We need 2,000 shafts a year to carry a propeller on a flooded sea-water motor, with 80 N of thrust either way, 20 N sideways at the drive pin and 1.8 N m. From the rear end, 8 mm bearings sit at 3.2 to 9.2 mm and 40.5 to 45.5 mm, with a shim and a DIN 471 circlip (8 x 0.8) behind the first; a cap with an 8.02 mm bore covers 46.5 to 63 mm and has two M3 grub screws at 50 mm; the tip is at 122.5 mm. The propeller has an 8 mm bore for an h6 shaft, a 3 mm pin 27 mm from the tip and an M4 end screw, and the whole rotor must slide out of its bearings for cleaning.

Sea water decides for 316 stainless. The shaft is turned from 10 mm bar, ground and passivated.

A 1 mm collar of the bar's own diameter stays between front bearing and cap. It takes thrust toward the rear and stops the cap. The other way, a circlip in a 0.9 mm groove pulls on the rear bearing; the 0.1 mm over the clip is the end play.

Three ground diameters do three jobs. The journal is 7.98 mm and slides in the bearings. The cap's seat is 8.04 mm, a press fit. The propeller end is 8 mm, so it passes the cap's 8.02 mm bore untouched. Reliefs beside the collar give the wheel room. The centre hole and the M4 mouth are 60 degree cones, because a grinder's 60 degree centres find no seat in a plain 90 degree countersink. The rear one is 3 mm wide, with the 1.6 mm pilot hole of a standard centre drill, which keeps the centre's point free; the front one is 5.2 mm wide and 1 mm deep.

The grub screws bite into a 7.6 mm neck, so no angle has to be set and no burr scores the seat. The pin hole is 3.2 mm; at 1.8 N m the full section sees 18 MPa, and the hole's edge about 4.4 times that, some 80 MPa, where 316 yields at about 200 MPa. The M4 thread is 10 mm deep.

The part in FreeCAD (millimetres):

```python
"""Shaft. Its origin is the middle of the rear end."""

import math
import FreeCAD as App
import Part
from FreeCAD import Vector

BASE_H = 12.6
RUNNING_GAP = 0.4
CAN_L = 34
CAP_H = 11
LEAD_IN = 0.3
CAN_Z = BASE_H + RUNNING_GAP
FACE_Z = CAN_Z + CAN_L + CAP_H
M4, M4_PITCH = 4, 0.7
MOUTH = 0.2  # countersink of a tapped hole, a side
SHAFT_D = 8  # ground to h6, for the propeller
JOURNAL_D = 7.98  # ground to f6: 0.005 to 0.022 clear in the bearings, so that the rotor comes off for rinsing
HUB_SEAT_D, HUB_SEAT_TAPER = 8.04, 1  # ground to js5, for the cap, with a lead-in so long
COLLAR_D, COLLAR_L = 10, 1  # the cap is pressed home on its front face, and the front bearing's inner ring bears on its rear face
RELIEF_D, RELIEF_W = 7.7, 0.5  # for the grinding wheel, on both sides of the collar
NECK_D, NECK_L = 7.6, 3.15  # the grub screws bite into it at any angle, so that the shaft needs no clocking
SHAFT_REACH = 65
SHAFT_CHAMFER = 0.5
SHAFT_Z = 0.5  # the rear end's height: names in _Z count from the motor's mounting face, which lies 0.5 behind the shaft
SHAFT_L = FACE_Z + SHAFT_REACH - SHAFT_Z
PIN_HOLE_D, PIN_MOUTH_D = 3.2, 3.8  # takes the propeller's 3 mm drive pin
PIN_HOLE_FROM_TIP = 27
PIN_HOLE_ANGLE = 12  # from the grub screws; any angle serves
TIP_THREAD_L, TIP_DRILL_L = 10, 13  # M4 for the propeller's screw
TIP_MOUTH = 0.6  # a side; it is the front centre for grinding
CENTRE_D = 3  # centre hole in the rear end
CENTRE_ANGLE = 60  # of both centres, to seat the grinder's
PILOT_D, PILOT_L = 1.6, 2.7  # of a standard centre drill; so deep from the rear end, without its 120 degree point
GROOVE_D, GROOVE_W = 7.6, 0.9  # DIN 471; the 0.1 over the clip is the rotor's end play
CLIP_SEAT_Z = 2.5
TUBE_END_Z = 46
BOSS_H = 5.5
GRUB_FROM_FACE = 7.5
GRUB_Z = FACE_Z - GRUB_FROM_FACE
GROOVE_AT = CLIP_SEAT_Z - GROOVE_W - SHAFT_Z
COLLAR_AT = TUBE_END_Z - SHAFT_Z
NECK_AT = GRUB_Z - NECK_L / 2 - SHAFT_Z
HUB_SEAT_FROM, HUB_SEAT_TO = COLLAR_AT + COLLAR_L + RELIEF_W, FACE_Z + BOSS_H - LEAD_IN - HUB_SEAT_TAPER - SHAFT_Z


def turned(*corners):
    """A turned piece, its half section through (diameter, z) corners; a third number is a chamfer there."""
    points = []
    for i, (d, z, *size) in enumerate(corners):
        corner = Vector(d / 2, 0, z)
        if size:
            for near in (corners[i - 1], corners[(i + 1) % len(corners)]):
                along = Vector(near[0] / 2, 0, near[1]) - corner
                points.append(corner + along * (size[0] / along.Length))
        else:
            points.append(corner)
    section = Part.Face(Part.makePolygon(points + [points[0]]))
    return section.revolve(Vector(0, 0, 0), Vector(0, 0, 1), 360)


def groove(d, floor_d, start, end):
    """The four corners of a square groove in a half section."""
    return (d, start), (floor_d, start), (floor_d, end), (d, end)


def tapped_hole(d, pitch, thread_l, drill_l, mouth=MOUTH, flat=False, mouth_angle=90):
    """What a blind tapped hole takes out, from z = 0 down: countersink, thread, tap drill and its 140 degree point or flat end."""
    core = d - pitch
    point = 0 if flat else core / 2 / math.tan(math.radians(70))
    mouth_l = mouth / math.tan(math.radians(mouth_angle / 2))
    return turned((0, 0), (0, -drill_l - point), (core, -drill_l), (core, -thread_l), (d, -thread_l), (d, -mouth_l), (d + 2 * mouth, 0))


collar_end = COLLAR_AT + COLLAR_L
centre_end = (CENTRE_D - PILOT_D) / 2 / math.tan(math.radians(CENTRE_ANGLE / 2))
pilot_tip = PILOT_L + PILOT_D / 2 / math.tan(math.radians(60))
shaft = turned(
    (0, pilot_tip), (PILOT_D, PILOT_L), (PILOT_D, centre_end), (CENTRE_D, 0), (JOURNAL_D, 0, LEAD_IN), *groove(JOURNAL_D, GROOVE_D, GROOVE_AT, GROOVE_AT + GROOVE_W),
    (JOURNAL_D, COLLAR_AT - RELIEF_W), (RELIEF_D, COLLAR_AT - RELIEF_W), (RELIEF_D, COLLAR_AT), (COLLAR_D, COLLAR_AT),
    (COLLAR_D, collar_end), (RELIEF_D, collar_end), (RELIEF_D, HUB_SEAT_FROM), (HUB_SEAT_D, HUB_SEAT_FROM),
    *groove(HUB_SEAT_D, NECK_D, NECK_AT, NECK_AT + NECK_L), (HUB_SEAT_D, HUB_SEAT_TO), (SHAFT_D, HUB_SEAT_TO + HUB_SEAT_TAPER),
    (SHAFT_D, SHAFT_L, SHAFT_CHAMFER), (0, SHAFT_L))

tip_hole = tapped_hole(M4, M4_PITCH, TIP_THREAD_L, TIP_DRILL_L, TIP_MOUTH, mouth_angle=CENTRE_ANGLE)
shaft = shaft.cut(tip_hole.translated(Vector(0, 0, SHAFT_L)))

# the pin hole, with a 90 degree countersink at both ends
pin_end = SHAFT_D / 2 + LEAD_IN
pin_end_d = PIN_MOUTH_D + 2 * LEAD_IN
pin_sink_l = (pin_end_d - PIN_HOLE_D) / 2
pin_hole = turned(
    (0, -pin_end), (pin_end_d, -pin_end), (PIN_HOLE_D, -pin_end + pin_sink_l),
    (PIN_HOLE_D, pin_end - pin_sink_l), (pin_end_d, pin_end), (0, pin_end))
pin_place = App.Placement(
    Vector(0, 0, SHAFT_L - PIN_HOLE_FROM_TIP),
    App.Rotation(Vector(0, 0, 1), PIN_HOLE_ANGLE) * App.Rotation(Vector(0, 1, 0), 90))
shaft = shaft.cut(pin_hole.transformed(pin_place.toMatrix()))

result = shaft
Part.show(result)
```
